Round the fixed 12 mm neck of a pipette, between a thumb-driven yoke and two covers, this part carries up to 25 N down 5.5 mm to push off used tips, with the head set at any angle to the yoke. In millimetres above the ledge it stands on in the covers' collar (bore 15.4), the yoke's flat ring (13.2 bore, 22 outside) bears at 18 and a return spring, 14.4 outside, pushes up at 16.5; over the ledge the collar has a groove 20.8 across and 1.7 high, then a 19.4 bore up to 3.2, where six evenly spaced teeth up to 4.4 wide reach in to a radius of 8.75. The part must turn with the covers and lift them again with the spring's 2.7 to 4.5 N; it is wiped with 70% ethanol, and 5,000 are needed a year.

Push comes from above, lift from inside, and both have to reach the covers. A foot flange 20.6 mm across and 1.6 mm thick does that: it stands on the ledge and catches under the top of the groove, with 0.1 mm of play.

I mould the part in PC-ABS, with ethanol wiping to be tested. Strength doesn't set the wall: 25 N on about 82 mm² is 0.3 MPa. The wall fills the room between spring and collar, 2 mm at the ribs and 1.1 mm behind the grooves.

A 1.5 mm roof takes the yoke on top and the spring underneath. Its 12.3 mm hole guides the part on the neck.

Six grooves, 4.6 mm wide at the flange, take the collar's teeth with at least 0.1 mm each side. They run out through the top and widen upward, so the mould opens along the axis without slides. At the top they stop at 8.5 mm radius. That leaves an unbroken ring from 6.6 to 8.5 mm, on which the yoke can slide at any angle.

The model, in CadQuery:

```python
"""Ejector sleeve. Z points up the neck; the ledge that the sleeve stands on lies at Z = 59."""

import math

import cadquery as cq

DRAFT = 0.6
NECK_R = 6
SLEEVE_R, SLEEVE_FOOT, SLEEVE_FLANGE, SLEEVE_TOP, SLEEVE_ROOF, GROOVES, GROOVE_W = 9.6, 59, 1.6, 77, 1.5, 6, 4.6


def turned(*points):
    """An outline of (r, z) points, turned about Z."""
    return cq.Workplane("XZ").polyline(points).close().revolve(360, (0, 0, 0), (0, 1, 0))


def pad(width, length, start, end, draft=DRAFT):
    """A rectangular block or pocket along Z that narrows from start toward end."""
    height = end - start
    inset = 2 * height * math.tan(math.radians(draft))
    return (
        cq.Workplane("XY", origin=(0, 0, start))
        .rect(width, length)
        .workplane(offset=height)
        .rect(width - inset, length - inset)
        .loft(ruled=True)
    )


flange = SLEEVE_FOOT + SLEEVE_FLANGE
sleeve = turned((7.6, SLEEVE_FOOT), (SLEEVE_R + 0.7, SLEEVE_FOOT), (SLEEVE_R + 0.7, flange), (SLEEVE_R, flange), (SLEEVE_R - 0.2, SLEEVE_TOP),
                (NECK_R + 0.15, SLEEVE_TOP), (NECK_R + 0.15, SLEEVE_TOP - SLEEVE_ROOF), (7.4, SLEEVE_TOP - SLEEVE_ROOF))

groove = pad(3.9, GROOVE_W, flange, SLEEVE_TOP + 1, draft=-DRAFT).val()
grooves = (
    cq.Workplane("XY")
    .polarArray(SLEEVE_R + 1, 90, 360, GROOVES)
    .eachpoint(lambda loc: groove.moved(loc))
)

result = sleeve.cut(grooves)
```
